Needed: the bottom plate for each tip of a welded box frame on a ship's deck, 18 a year. Two actuator legs stand on the tip.

Datum is the frame's centre, x out along the tip.

- At x = 2401 it butts to the next plate, 1777 mm wide.
- The side webs converge outward, and this plate's edges continue the frame's outline, 100 mm outside them. Each edge runs at 30° to x.
- Two 90 mm posts stand on it at (3240, ±265).
- A 100 mm lashing post stands on it at (2490, 0).
- Cables and hoses pass up to an opening of 440 × 220 mm in the plate above, long side along x, centred at x = 2930.
- A 6 kg power inlet hangs below on two M12 screws at (3000, ±170).

The legs bend the tip with 140 kN m at x = 2401, taken about the top plate, which is 315 mm above this one. Salt spray.

The outline follows from the frame: a trapezium that narrows from 1777 mm to 751 mm at x = 3290, which puts 5 mm of plate outside the two posts. The outer corners are rounded to 60 mm, since people walk past them.

It is laser-cut from 12 mm S355. At the seam the bending gives 140 kN m / 0.315 m = 444 kN, spread over 1777 × 12 mm², or 21 MPa. The cable slot can therefore take its full 440 × 220 mm without a doubler. It has round ends, so neither cables nor stress meet a corner.

The inlet's two M12 holes are drilled and tapped straight into the plate. Twelve millimetres of thread is one diameter, plenty for 6 kg, and saves welded nuts. There is no hole under the lashing post, which stands on solid plate.

The part in build123d (millimetres):

```python
"""Lower tip flange."""

from collections import namedtuple
from math import atan2, cos, degrees, radians, tan
from build123d import *

def cosd(angle):
    return cos(radians(angle))


def tand(angle):
    return tan(radians(angle))


def corners(a, b, centre=(0, 0)):
    return [(centre[0] + i * a / 2, centre[1] + j * b / 2) for i in (-1, 1) for j in (-1, 1)]


NZ = (0, 0, -1)
COARSE = {3: 0.5, 4: 0.7, 6: 1, 8: 1.25, 10: 1.5, 12: 1.75, 16: 2, 20: 2.5, 24: 3}
Drilling = namedtuple("Drilling", "at along d depth kind thread pitch thread_depth", defaults=("drill", 0, 0, 0))
POINT_SLOPE = {"drill": 20, "ream": 20, "twist": 31, "flat": 0, "bore": 0}  # by kind: carbide drill, the same and a reamer, twist drill, flat-bottomed drill, the same and a boring head
SEAL_LEAD_IN = 0.8  # at 30 degrees, in the mouth of each bored hole
EDGE_BREAK = 0.3  # on the cut edges that hands and paint meet


def tapped(at, along, size, length, pitch=0, depth=0):
    pitch = pitch or COARSE[size]
    return Drilling(at, along, round(size - pitch, 1), depth or length + 3 * pitch, "flat" if size - pitch > 25 else "drill", size, pitch, length)


LOWER_R, LOWER_GAP, LOWER_Z = 2930, 520, 800
AXIS_H = 105
CROSS_L = 380
COLLAR_T = 4
END_PLAY = 0.2
PILLOW_L = 148
PILLOW_X = CROSS_L / 2 + COLLAR_T + END_PLAY
PILLOW_BOLTS = corners(172, 92, (0, PILLOW_L / 2))
DOWEL_D = 20
DOWEL_AT = 110
REAM = 0.5
PAD_T = 38
SHIM_T = 2
PAD_FACE = PAD_T - SHIM_T


def pad_holes(gap):
    """Bolt and dowel holes for the four pillow blocks of a tip, about the middle between its gimbals."""
    spots = [(s, y) for s in (-1, 1) for y in (-gap / 2, gap / 2)]
    bolts = [tapped((s * (PILLOW_X + z), y + x, PAD_FACE), NZ, 20, PAD_FACE + 5) for s, y in spots for x, z in PILLOW_BOLTS]
    return bolts + [Drilling((s * (PILLOW_X + DOWEL_AT), y, PAD_FACE), NZ, DOWEL_D, PAD_FACE + 3, "ream") for s, y in spots]


BASE_TOP = 800
BASE_T = 12
BASE_TIP_TOP = LOWER_Z - AXIS_H - PAD_T
BASE_N = 1970
BASE_R = 3290
RAMP_R = (1680, 2400)
RAMP = degrees(atan2(BASE_TOP - BASE_TIP_TOP, RAMP_R[1] - RAMP_R[0]))
RAMP_NICK = BASE_T * tand(RAMP / 2)
CABLE_SLOT = (440, 220)
BOLLARD_R = 2490
BOLLARD_D = 100
INLET_R = LOWER_R + 70
INLET_SCREWS = [(0, -170), (0, 170)]
INLET_HOLES = [tapped((INLET_R + x, y, BASE_T), NZ, 12, BASE_T + 4) for x, y in INLET_SCREWS]
FIT_UP = 0.1  # half the gap between the lashing post and the upper plate, which is welded round it


def rounded(points):
    """An outline through (x, y) or (x, y, corner radius)."""
    if sum(a[0] * b[1] - a[1] * b[0] for a, b in zip(points, [*points[1:], points[0]])) < 0:
        points = points[::-1]
    with BuildSketch() as outline:
        Polygon(*(p[:2] for p in points), align=None)
        for x, y, radius in (p for p in points if len(p) == 3):
            fillet(outline.vertices().sort_by_distance((x, y, 0))[0], radius)
    return outline.sketch


def both_sides(half):
    """The points of one half, and their mirror image across x."""
    return half + [(p[0], -p[1], *p[2:]) for p in reversed(half)]


def drill(holes):
    """Cuts the holes into the piece being built: threads at their major diameter, blind holes with the drill's point."""
    for hole in holes:
        wide, wide_depth, core = (hole.d, hole.depth - REAM, hole.d - REAM) if hole.kind == "ream" else (hole.thread, hole.thread_depth, hole.d)
        point = core / 2 * tand(POINT_SLOPE[hole.kind])
        mouth = [(wide / 2, 0), (wide / 2, wide_depth), (core / 2, wide_depth)] if wide else [(core / 2, 0)]
        if hole.kind == "bore":
            mouth = [(core / 2 + SEAL_LEAD_IN, 0), (core / 2, SEAL_LEAD_IN / tand(30))]
        outline = [(0, 0), *mouth, (core / 2, hole.depth), (0, hole.depth + point)]
        cutter = Solid.revolve(Face(Wire.make_polygon([(r, 0, z) for r, z in outline])), 360, Axis.Z)
        add(Plane(hole.at, z_dir=hole.along) * cutter, mode=Mode.SUBTRACT, clean=False)


def break_edges(piece):
    """Breaks the cut edges on the lowest and the highest face of the piece being built."""
    levels = piece.edges().group_by(Axis.Z)
    chamfer(levels[0] + levels[-1], EDGE_BREAK)


def across(r, n):
    """How far a point lies from the tip's middle line, if it is r out along the tip and n square out of the frame's side, both from the frame's centre; with the two swapped, from the side's middle line."""
    return (n - r / 2) / cosd(30)


upper = False

start = RAMP_R[1] + RAMP_NICK
with BuildPart() as flange:
    with BuildSketch():
        add(rounded(both_sides([(BASE_R, across(BASE_R, BASE_N), 60), (start, across(start, BASE_N))])))
        with Locations((LOWER_R, 0)):
            SlotOverall(*CABLE_SLOT, mode=Mode.SUBTRACT)
        if upper:
            with Locations((BOLLARD_R, 0)):
                Circle(BOLLARD_D / 2 + 2 * FIT_UP, mode=Mode.SUBTRACT)
            with Locations(*((LOWER_R + hole.at[0], hole.at[1]) for hole in pad_holes(LOWER_GAP))):
                Circle(13, mode=Mode.SUBTRACT)  # room for drill, tap and reamer
    extrude(amount=BASE_T)
    break_edges(flange)
    drill([] if upper else INLET_HOLES)

result = flange.part
```
